This body houses the 12 mm spool of a solenoid pilot stage on top of a larger hydraulic valve. It stands on an ISO 4401-03-02 pad with M5 threads at (0, 0), (40.5, -0.75), (40.5, 31.75) and (0, 31) mm and ports T (21.5, 5.1), A (12.7, 15.5), B (30.2, 15.5) and P (21.5, 25.9); the spool lies along x, centred over (20.25, 15.5), with lands 5 to 10.75 and 20.5 to 24.5 mm either side of centre, moves 3 mm each way, and in neutral blocks P and drains A and B. Centring washers, 14.5 mm across, seat 24.5 mm from centre, oil-filled solenoid tubes with M20 x 1 noses, each with an 18 x 1.5 mm O-ring between thread and shoulder, shoulder at 34.5 mm, their 45 mm coils overhang a pad reaching 41 mm, P takes an M6 orifice plug, 2 mm rivets 28 mm either side of centre hold a nameplate on top, and 2,000 bodies a year must hold 320 bar of mineral oil in service.

Five ring passages round a 12 mm bore would be slow to cut from solid, so the body is sand cast in ductile iron round one core. The core also forms the bridge that joins the two tank galleries.

A core can't place a control edge accurately. The galleries are cast 3.5 mm wide, and grooves 5.5 mm wide are machined into them. In neutral each inner land overlaps the wall towards P by 1.25 mm and leaves 1 mm open to drain. The bore is honed, and each spool is ground to suit it.

The bore's axis is 23 mm above the pad, so a 45 mm coil clears the pad by 0.5 mm. Each end has a 19 mm hole, threaded M20 x 1, whose floor is the washer's seat. A 2 mm vent joins this spring room to the tank gallery; without it, trapped oil would lock the spool.

Port P is threaded M6 for the orifice. The M5 screw heads sit in recesses 9.5 mm deep.

The model, in CadQuery:

```python
"""Pilot body.

The origin is on the pad under the spool's centre, the pad's (20.25, 15.5);
x runs with the pad's x, y against the pad's y, and z up.
"""

from math import dist, radians, sqrt, tan
import cadquery as cq

UP = (0, 0, 1)
DOWN = (0, 0, -1)
RIGHT = (1, 0, 0)
LEFT = (-1, 0, 0)
POINT = 140  # drill point angle
NG6 = lambda x, y: (x - 20.25, 15.5 - y)
PILOT_SCREWS = [NG6(*p) for p in ((0, 0), (40.5, -0.75), (40.5, 31.75), (0, 31))]
PILOT_PORTS = dict(P=NG6(21.5, 25.9), T=NG6(21.5, 5.1), A=NG6(12.7, 15.5), B=NG6(30.2, 15.5))
FACE_RING = (8, 2)
SEAT = lambda ring, tight: dict(d=ring[0] + 2 * ring[1] - tight, depth=0.75 * ring[1])  # tight, so that the rings stay in while the joint is open
FACE_SEAT = SEAT(FACE_RING, 0.3)
PILOT_X, PILOT_Y, PILOT_H, PILOT_AXIS = 34.5, 23.5, 45.5, 23
PANEL, PANEL_Z, PANEL_DEPTH = 11, 11.5, 1
PILOT_HOLE_D = 5.5
PILOT_SEAT_D = 9.5
PILOT_SEAT_Z = 36
RIVETS = [(-28, 0), (28, 0)]
RIVET_D = 2
RIVET_HOLE = dict(d=RIVET_D, depth=6)
PILOT_BORE = 12
PILOT_STEP_X = 24.5
PILOT_GALLERIES, PILOT_GALLERY_W, PILOT_GALLERY_R = dict(P=0, A=9, T=18.25), 3.5, 8.5  # the core keeps 4 from every drilling
PILOT_GROOVES, PILOT_GROOVE_W, PILOT_GROOVE_D = (0, 9, 17.75), 5.5, 15  # each control edge has 1 of stock or more
PILOT_LOBE_R, PILOT_FEED, PILOT_OUTLET, PILOT_TANK = 3, (-9.5, 14), (-1, 10.5), (4.5, 9)
PILOT_BRIDGE_BEND, PILOT_BRIDGE_W, PILOT_BRIDGE_H = (13, 9.5), 4.5, 5.5
PILOT_PORT_HOLES = dict(P=dict(d=5, depth=14, tap=(6, 1), to=10), T=dict(d=5, depth=9), A=dict(d=5, depth=10.5), B=dict(d=5, depth=10.5))
TUBE_THREAD, TUBE_SEAL, TUBE_LEAD = (20, 1), dict(d=20.7, depth=2.3), (21.5, 30)  # lead-in: mouth, angle
TUBE_HOLE = dict(d=19, depth=PILOT_X - PILOT_STEP_X, tap=TUBE_THREAD, to=8.5)
VENT, VENT_HOLE = (3.5, PILOT_AXIS - 7.5), dict(d=2, depth=6)


def rod(d, start, end):
    """A cylinder along the bore."""
    return cq.Workplane("YZ", origin=(start, 0, PILOT_AXIS)).circle(d / 2).extrude(end - start)


def hole(body, places, way, d, depth, tap=None, to=0, flat=False):
    """Drilled holes; tapped as far as `to`."""
    tip = 0 if flat else d / 2 / tan(radians(POINT / 2))
    profile = [(0, 0)]
    if to:
        profile += [(tap[0] / 2, 0), (tap[0] / 2, to), (d / 2, to)]
    else:
        profile += [(d / 2, 0)]
    profile += [(d / 2, depth), (0, depth + tip)]
    drill = cq.Workplane("XZ").polyline(profile).close().revolve(360, (0, 0, 0), (0, 1, 0)).val()
    for place in places:
        body = body.cut(drill.moved(cq.Plane(place, normal=way).location))
    return body


def lead_in(body, place, way, d, mouth, angle):
    """A cone that steers a seal into a bore of d."""
    height = (mouth - d) / 2 / tan(radians(angle))
    return body.cut(cq.Solid.makeCone(mouth / 2, d / 2, height, cq.Vector(*place), cq.Vector(*way)))


def level(places, z):
    return [(x, y, z) for x, y in places]


def gallery(x, width, *rounds):
    """A cored slab across the bore, wrapped round two circles (y, z, radius)."""
    (*a, ra), (*b, rb) = rounds
    sine = (ra - rb) / dist(a, b)
    a, b = cq.Vector(*a), cq.Vector(*b)
    way = (b - a).normalized()
    sides = [way * sine + cq.Vector(-way.y, way.x) * (s * sqrt(1 - sine**2)) for s in (1, -1)]
    start, turn = a + sides[0] * ra, b + sides[1] * rb
    return (
        cq.Workplane("YZ", origin=(x - width / 2, 0, 0))
        .moveTo(start.x, start.y)
        .threePointArc(a - way * ra, a + sides[1] * ra)
        .lineTo(turn.x, turn.y)
        .threePointArc(b + way * rb, b + sides[0] * rb)
        .close()
        .extrude(width)
        .faces("|X")
        .edges()
        .fillet(width / 6)
    )


def pilot_core():
    """Five galleries and the tank bridge."""
    ring, tank = (0, PILOT_AXIS, PILOT_GALLERY_R), PILOT_GALLERIES["T"]
    core = gallery(0, PILOT_GALLERY_W, ring, (*PILOT_FEED, PILOT_LOBE_R))
    for side in (1, -1):
        core = core.union(gallery(side * PILOT_GALLERIES["A"], PILOT_GALLERY_W, ring, (*PILOT_OUTLET, PILOT_LOBE_R)))
        core = core.union(gallery(side * tank, PILOT_GALLERY_W, ring, (*PILOT_TANK, PILOT_LOBE_R)))
    # the bridge passes between ports A and B and the screws
    x, y = PILOT_BRIDGE_BEND
    bridge = (
        cq.Workplane("XY", origin=(0, 0, PILOT_TANK[1]))
        .polyline([(0.5 - tank, PILOT_TANK[0] + 1), (-x, y), (x, y), (tank - 0.5, PILOT_TANK[0] + 1)])
        .offset2D(PILOT_BRIDGE_W / 2)
        .extrude(PILOT_BRIDGE_H / 2, both=True)
    )
    return core.union(bridge)


# a block with a sunk panel in front
body = cq.Workplane("XY").box(2 * PILOT_X, 2 * PILOT_Y, PILOT_H, centered=(True, True, False))
panel = (
    cq.Workplane("ZX", origin=(0, -PILOT_Y, PANEL_Z))
    .placeSketch(cq.Sketch().rect(PANEL, PANEL).vertices().fillet(1))
    .extrude(PANEL_DEPTH, taper=15)
)
body = body.cut(panel).cut(pilot_core())

body = body.cut(rod(PILOT_BORE, -PILOT_X, PILOT_X))
for x in sorted({s * x for x in PILOT_GROOVES for s in (1, -1)}):  # control edges
    body = body.cut(rod(PILOT_GROOVE_D, x - PILOT_GROOVE_W / 2, x + PILOT_GROOVE_W / 2))

for side, way in ((1, LEFT), (-1, RIGHT)):
    end = (side * PILOT_X, 0, PILOT_AXIS)
    body = hole(body, [end], way, **TUBE_HOLE, flat=True)
    body = hole(body, [end], way, **TUBE_SEAL, flat=True)
    body = lead_in(body, end, way, TUBE_SEAL["d"], *TUBE_LEAD)
    body = hole(body, [(side * PILOT_STEP_X, *VENT)], way, **VENT_HOLE)  # joins the spring room to the tank gallery

for port, place in PILOT_PORTS.items():
    body = hole(body, level([place], 0), UP, **PILOT_PORT_HOLES[port])
body = hole(body, level(PILOT_PORTS.values(), 0), UP, **FACE_SEAT, flat=True)
body = hole(body, level(PILOT_SCREWS, 0), UP, PILOT_HOLE_D, PILOT_H, flat=True)
body = hole(body, level(PILOT_SCREWS, PILOT_SEAT_Z), UP, PILOT_SEAT_D, PILOT_H, flat=True)
body = hole(body, level(RIVETS, PILOT_H), DOWN, **RIVET_HOLE)

result = body
```
